The rear half of a three-pole 250 A, 400 V circuit breaker holds the live parts apart and takes arc pressure; 60,000 are needed a year. From the centre of its back (x across, y to the line end, z forward, mm), poles lie at x 0 and ±35, M4 panel screws at (±17.5, ±63), and a cover joins at z 50 with M4 screws at (±17.5, ±71.4) and M3 at (±48.7, ±55.5). It carries 20 mm wide terminal bars with undersides at z 20 (line, dropping to z 3 inboard) and 24 (load) over M8 nuts at y ±72.5, transformers 31 wide, 30.4 long and 46.8 high centred at y -41.2, z 26.5, a crossbar with 10 mm necks at y -4, z 26, and mechanism feet at z 12 with M3 screws at x ±12.8, y -16.5 and 9.2; a thin insulating sheet covers the back and its live screws. M4 screws from the back at y ±62 hold the bars. Arc chutes 26.8 wide and 20.5 long stand at z 19, centred at y 40.25, with 24 x 2 mm screens at y ±60.5, and an inner cover on 2.9 mm tapping screws at (±17.5, ±53.3) laps 8 mm into the pole walls.

The base must insulate next to an arc, so I choose BMC, a glass-filled thermoset, compression moulded round eight brass inserts for the cover screws. It measures 107 x 165 x 50 mm to the joint.

The pole pockets open forward, with 0.5° draft on nearly all their walls, so the core pulls straight out. Fully round M3 collars at the load end would overhang the outer transformer pockets by 0.2 mm and lock the core in, so each has a flat 0.3 mm deep on that side. The flat widens the gap to the cover there from 0.1 to 0.5 mm, but gas must still climb the collar's full height. The inserts below them have only 0.6 mm of BMC towards the pocket, and the M3 inserts at the line end only 0.9 mm towards the line pocket, where the arc's gas passes, so the first mouldings must be checked at all four for cracks. Between transformers the wall is 3 mm at the joint and thickens below. The crossbar drops through open slots into 10.2 mm saddles.

Hexagonal pockets, 13.3 mm across flats, stop the M8 nuts turning. The mechanism's feet stand on pedestals with 4 mm of material under them for the screws from the back.

Posts round the panel screws rise to z 64, and collars round the M3 screws rise 8 mm above the joint, to keep gas away from the screws. A 0.45 mm recess takes the back sheet. It leaves only 2.55 mm of floor under the line conductors, so that area needs the voltage test. The live screws in the back have no floor behind them: the nearest heads stop 3.7 mm from the panel, with only the sheet between, so the test must take in their holes too, with the sheet on and a metal plate against the back.

CAD program (build123d, mm):

```python
"""Base."""

from math import cos, radians, sin
from build123d import *

WIDTH, LENGTH, DRAFT = 107, 165, 0.5
FLOOR = 4
JOINT = 50
FACE = 90.5
PITCH = 35
POLES, SIDES = (-PITCH, 0, PITCH), (-1, 1)
CORNERS = [(i, j) for i in SIDES for j in SIDES]
MOUNTS = [(i * PITCH / 2, j * 63) for i, j in CORNERS]  # M4 panel screws on 35 x 126
WELL_SCREWS = [(i * PITCH / 2, j * 71.4) for i, j in CORNERS]
EDGE_SCREWS = [(i * 48.7, j * 55.5) for i, j in CORNERS]
WELL_D = 8.8
MOUNT_STEP = 36
MOUNT_SEAT = 64
WELL_INSERT, EDGE_INSERT, INSERT_L, COLLAR_D, COLLAR_H = (4, 6.4), (3, 4.4), 10, 6, 8  # inserts: thread, outside
BACK_T = 0.35
OPENING_Y = 63.5
LEAD_SLOTS, LEAD_SLOT_H, SHUT_OFF = ((-23, 3.5), (0, 19), (23, 3.5)), 4, 3.5  # blanked accessory lead-outs: y, length
LINE_TOP = 24
LOAD_TOP = 29
BOLT_Y = 72.5
LINE_T = 4
LINE_W = 20
LINE_SEAT = 3
RISER_Y = 52.5
LOOP_Y = 32.5
LOOP_TOP = LINE_SEAT + 4 * LINE_T
LOAD_T = 5
ENDS = ((1, LINE_TOP, LINE_T), (-1, LOAD_TOP, LOAD_T))
STRAP_Y, STRAP_SCREW_L, STRAP_LOCK_T = 62, 16, 0.9
SCREEN_Y, SCREEN_W, SCREEN_T = 60.5, 24, 2
CHUTE_Y = 40.25
CHUTE_L = 20.5
POCKET_W = 28
BAFFLE_Y = (27.4, 29.8)
NUT_H = 6.8
CROSSBAR = (-4, 26)
BAY_X = 19.5
BAY_Y = (-27, 25)
NECK_D = 10
FOOT_X = 8.5
FOOT_Z = 12
FOOT_Y = (-16.5, 9.2)
FOOT_GRIP = 4
FRAME_SCREWS = [(i * 12.8, y) for i in SIDES for y in FOOT_Y]
DECK_SCREWS = [(i * PITCH / 2, j * 53.3) for i, j in CORNERS]
RIB_T, RIB_H, RIB_X = 1.6, 8, 23.8
CT_Y = -41.2
CT_Z = LOAD_TOP - LOAD_T / 2
CORE_BOX = (31, 19.6, 33)
COIL_BOX = (20.8, 30.4, 46.8)


def polar(start, length, angle):
    return start[0] + length * cos(radians(angle)), start[1] + length * sin(radians(angle))


def outline(*corners, r=0):
    """A polygon of (x, y) or (x, y, radius); r rounds the corners that name no radius."""
    with BuildSketch() as plan:
        Polygon(*[c[:2] for c in corners], align=None)
        for x, y, radius, *_ in [(*c, r) for c in corners]:
            if radius:
                fillet(plan.vertices().sort_by_distance((x, y, 0))[0], radius)
    return plan.sketch


def rect(x0, x1, y0, y1, r=0):
    (x0, x1), (y0, y1) = sorted((x0, x1)), sorted((y0, y1))
    return outline((x0, y0), (x1, y0), (x1, y1), (x0, y1), r=r)


def pad(w, h, at=(0, 0), r=0):
    return rect(at[0] - w / 2, at[0] + w / 2, at[1] - h / 2, at[1] + h / 2, r)


def discs(d, *centres):
    with BuildSketch() as plan:
        with Locations(*centres or [(0, 0)]):
            Circle(d / 2)
    return plan.sketch


def hexagon(across):
    return outline(*[polar((0, 0), across / 2 / cos(radians(30)), 60 * k) for k in range(6)])


def combined(shapes, less=()):
    with BuildSketch() as plan:
        for shape in shapes:
            add(shape)
        for shape in less:
            add(shape, mode=Mode.SUBTRACT)
    return plan.sketch


def prism(plan, start, end, mode=Mode.ADD, plane=Plane.XY):
    extrude(plane.offset(start) * plan, end - start, dir=plane.z_dir, mode=mode)


def drafted(plan, start, end, mode=Mode.ADD, plane=Plane.XY, angle=DRAFT):
    """Extrudes a plan that narrows from start to end, as a mould needs it."""
    solids = [Solid.extrude(face, (0, 0, end - start)) for face in plan.faces()]
    add([plane.offset(start) * s.draft(s.faces().sort_by(Axis.Z)[1:-1], Plane.XY, angle if end > start else -angle) for s in solids], mode=mode)


def revolved(*profile):
    with BuildPart() as piece:
        revolve(Plane.XZ * outline(*profile), Axis.Z)
    return piece.part


def stepped(*steps, start=0):
    """The (radius, z) profile of a pin from its (diameter, length) steps."""
    profile = [(0, start)]
    for d, length in steps:
        profile += [(d / 2, start), (d / 2, start + length)]
        start += length
    return profile + [(0, start)]


def plate(plan, t, *holes):
    with BuildPart() as piece:
        prism(combined([plan], holes), 0, t)
    return piece.part


CUT = Mode.SUBTRACT


def case_block(bottom, top):
    """The outside that base and cover share, with its corner notches and phase barrier grooves."""
    with BuildPart() as block:
        drafted(pad(WIDTH, LENGTH), 0, top)
        for i, j in CORNERS:
            drafted(rect(i * 49.8, i * WIDTH, j * 76.8, j * LENGTH, 2), FACE, -1, CUT)
            x = i * PITCH / 2
            drafted(rect(x - 3.3, x + 3.3, j * 77.5, j * 80.6), FACE, -1, CUT)
            drafted(rect(x - 2.6, x + 2.6, j * 78, j * LENGTH), FACE, -1, CUT)
        split(bisect_by=Plane.XY.offset(bottom))
    return block.part


def make_insert(d, outside, bored=True):  # knurled, with a waist that the moulding fills
    body = revolved(*stepped((outside, 4), (outside - 0.7, 3), (outside, INSERT_L - 7)))
    return body - plate(discs(d), INSERT_L) if bored else body


def gas_ribs(gap=0):
    """The inner cover's ribs, which lap into the pole walls from the transformers to the end of the arc chutes."""
    y, half = sum(BAFFLE_Y) / 2, RIB_T / 2 + gap
    runs = [(RIB_X, RIB_X, -25, y), (POCKET_W / 2 - 1, RIB_X, y, y), (PITCH / 2, PITCH / 2, y, 49)]
    return combined([rect(i * (x0 - half), i * (x1 + half), y0 - half, y1 + half) for i in SIDES for x0, x1, y0, y1 in runs])


def strap_head(top):
    """The height of the head of the screw that ends just inside a conductor with this top."""
    return top - 0.3 - STRAP_SCREW_L


def back_plan(gap=0):
    return combined([pad(90 + gap, 144 + gap, r=2)], [pad(10 - gap, 21 - gap, p, 1) for p in MOUNTS])


inserts = True

with BuildPart() as base:
    add(case_block(0, JOINT))
    for i in SIDES:  # side channels, and the tabs that blank the lead-outs
        drafted(rect(i * 52.5, i * WIDTH, -25.5, 25.5), JOINT, -1, CUT)
        for y, length in LEAD_SLOTS:
            drafted(pad(4, length, (i * 53.4, y)), JOINT, JOINT - LEAD_SLOT_H, CUT)
            drafted(pad(1.8, length - 0.3, (i * 50.5, y)), JOINT, JOINT + LEAD_SLOT_H - 0.1, angle=SHUT_OFF)
    drafted(combined([rect(x - half, x + half, *BAY_Y, 0.6) for x, half in zip(POLES, (10.8, BAY_X, 10.8))]), JOINT, FLOOR, CUT)
    with BuildPart(mode=Mode.PRIVATE) as trough:  # follows the line conductor
        y, z = RISER_Y + LINE_T / 2 + 0.3, LINE_TOP - LINE_T
        drafted(rect(-10.6, 10.6, LOOP_Y - 9, OPENING_Y + 1), JOINT, LINE_SEAT)
        prism(outline((y, 0), (LENGTH, 0), (LENGTH, z), (y, z, LINE_T)), -LINE_W, LINE_W, CUT, Plane.YZ)
    with GridLocations(PITCH, 0, len(POLES), 1):  # arc chute, line conductor, transformer and load conductor zones
        drafted(rect(-POCKET_W / 2, POCKET_W / 2, BAFFLE_Y[0] - 0.2, CHUTE_Y + CHUTE_L / 2 + 0.45, 0.3), JOINT, LOOP_TOP, CUT)
        add(trough.part, mode=CUT)
        for w, length, high in (CORE_BOX, COIL_BOX):
            drafted(pad(w + 1, length + 1, (0, CT_Y), 0.6), JOINT, CT_Z - high / 2 - 0.2, CUT)
        drafted(pad(4, 4, (0, CT_Y), 1), FLOOR, CT_Z - COIL_BOX[2] / 2 - 0.8, CUT)  # clears the shells' gates
        drafted(combined([rect(-8, 8, -SCREEN_Y, CT_Y), rect(-10.1, 10.1, -OPENING_Y - 1, -SCREEN_Y)]), JOINT, LOAD_TOP - LOAD_T, CUT)
        for j, top, t in ENDS:  # terminal seats, screen slots, conductor screws from the back, nut pockets
            drafted(rect(-11.5, 11.5, j * OPENING_Y, j * LENGTH), JOINT, top - t, CUT)
            drafted(pad(SCREEN_W + 0.7, SCREEN_T + 0.6, (0, j * SCREEN_Y)), JOINT, top, CUT)
            with Locations((0, j * STRAP_Y)):
                drafted(discs(8.2), 0, strap_head(top) + STRAP_LOCK_T, CUT)
                drafted(discs(4.6), top - t, strap_head(top), CUT)
            with Locations((0, j * BOLT_Y)):
                drafted(hexagon(13.3), top - t, top - t - NUT_H, CUT)
                drafted(discs(9), top - t - NUT_H, top - 19, CUT)
    with Locations(*[(i * (FOOT_X + 5.5), y) for i in SIDES for y in FOOT_Y]):  # pedestals for the mechanism
        drafted(pad(11, 12, r=1), FLOOR, FOOT_Z)
    drafted(discs(6.2, *FRAME_SCREWS), 0, FOOT_Z - FOOT_GRIP, CUT)
    drafted(discs(3.5, *FRAME_SCREWS), FOOT_Z - FOOT_GRIP, FOOT_Z, CUT)
    prism(back_plan(0.6), 0, BACK_T + 0.1, CUT)
    prism(discs(NECK_D + 0.2, CROSSBAR), -PITCH, PITCH, CUT, Plane.YZ)  # crossbar saddles
    drafted(pad(2 * PITCH, NECK_D + 0.7, (0, CROSSBAR[0])), JOINT, CROSSBAR[1], CUT)
    drafted(gas_ribs(0.1), JOINT, JOINT - RIB_H - 0.2, CUT)
    drafted(discs(WELL_D - 0.9, *MOUNTS), JOINT, MOUNT_SEAT)  # posts and collars keep the joint's gas from the screws
    drafted(discs(COLLAR_D, *EDGE_SCREWS), JOINT, JOINT + COLLAR_H)
    prism(discs(3.2, *EDGE_SCREWS), JOINT, JOINT + COLLAR_H, CUT)
    drafted(combined([pad(1, COLLAR_D, (i * 45.6, -55.5)) for i in SIDES]), JOINT + COLLAR_H, JOINT, CUT)  # flats keep these collars clear of the transformer pockets
    drafted(discs(5, *MOUNTS), MOUNT_SEAT, MOUNT_STEP, CUT)
    drafted(discs(5.4, *MOUNTS), 0, MOUNT_STEP, CUT)
    for sizes, screws in ((WELL_INSERT, WELL_SCREWS), (EDGE_INSERT, EDGE_SCREWS)) * inserts:  # moulded in
        with Locations(*[(*p, JOINT - INSERT_L) for p in screws]):
            add(make_insert(*sizes, bored=False), mode=CUT)
    drafted(discs(2.5, *DECK_SCREWS), JOINT, JOINT - 8.5, CUT)
    for w, h, x, y in ((11, 7, PITCH / 2, 71.5), (4, 14, 48, 67), (9, 4, PITCH / 2, 56)):  # coring from the back
        with GridLocations(2 * x, 2 * y, 2, 2):
            drafted(pad(w, h, r=1), 0, 16, CUT)

result = base.part
```
